Each chiller control assembly must carry its type and serial number where a technician sees it with the harnesses plugged in. The place is a flat strip of washed, solder-masked circuit board, 19 mm wide and 40 mm long, along the board's edge and beside a large capacitor. Whatever goes there must lie flat, stay readable in dry cabinet air from 5 to 45 C, and not come loose when a sleeve or cable brushes it. It carries no load, and 2,000 are needed a year.

With no load and a clean flat surface, a self-adhesive film is enough; it needs no holes in a board full of tracks. I choose white polyester (PET), which stays stable at 45 C and, unlike paper, does not tear when brushed.

At 12 x 36 mm it leaves 7 mm of the strip's width and 4 mm of its length free, so it can be placed by hand without touching the capacitor or hanging over the edge. The film is 0.1 mm thick, which gives a passing cable little to catch.

Square corners are where a label starts to peel, so they are rounded to 1.5 mm. A steel-rule die cuts that outline from the web in one stroke.

CAD program (build123d, mm):

```python
"""Label."""

from build123d import *

LABEL_SIZE = (12, 36)
LABEL_R = 1.5
LABEL_T = 0.1

with BuildPart() as label:
    with BuildSketch():
        RectangleRounded(*LABEL_SIZE, LABEL_R)
    extrude(amount=LABEL_T)

result = label.part
```
